Two microphones listen through holes in a robot's face, and its own speakers must not reach them through the inside of the head. This piece seals the microphone board to the back of the face.

Datum: the centre of the board. The face has a flat seat there, 42 × 15 mm with 2 mm corners. Its two sound ducts are 3 mm across, at 16 mm to either side and 2 mm above centre. The board's microphone ports lie behind them. The board is 54 × 15 mm and is screwed to two bosses, 5.5 mm across and 48 mm apart, which hold it 1 mm from the seat.

The two ducts must also be sealed from each other. The seal has to stay in place while the board is fitted by hand. Indoor use, little movement, 100 a year.

The gap is fixed at 1 mm by the bosses, so the seal must be softer than the board and thicker than the gap. Self-adhesive foam, 1.5 mm thick, is squeezed by a third. That closes small errors in a printed seat without bending the board. The adhesive side goes on the face, so the foam stays put while the board is screwed on.

The outline follows the seat, 42 × 15 mm, and ends 0.25 mm short of the screw bosses. One piece covers both ducts, and the foam between them keeps the two apart.

The holes are 4.5 mm over ducts of 3 mm. Squeezed foam creeps inwards, and the 0.75 mm all round keeps it out of the sound's way. Beside each hole 2.75 mm of foam is left to the end, the narrowest part of the seal. A flat shape with two round holes is cut from sheet in one stroke.

CAD program (FreeCAD, mm):

```python
"""Microphone gasket."""

import FreeCAD as App
import Part
from FreeCAD import Vector

GASKET = 1.5
SMILE_HALF = 16
SMILE_V = 58
MIC_SEAT = (42, 15)
MIC_V = 56
MIC_WINDOW_D = 4.5
MICROPHONES = [(-SMILE_HALF, SMILE_V), (SMILE_HALF, SMILE_V)]

gasket = Part.makeBox(*MIC_SEAT, GASKET, Vector(-MIC_SEAT[0] / 2, -MIC_SEAT[1] / 2, 0))
corners = [e for e in gasket.Edges if e.BoundBox.ZLength > GASKET / 2]
gasket = gasket.makeFillet(2, corners)
for u, v in MICROPHONES:
    gasket = gasket.cut(Part.makeCylinder(MIC_WINDOW_D / 2, GASKET + 2, Vector(u, v - MIC_V, -1)))

result = gasket
Part.show(result)
```
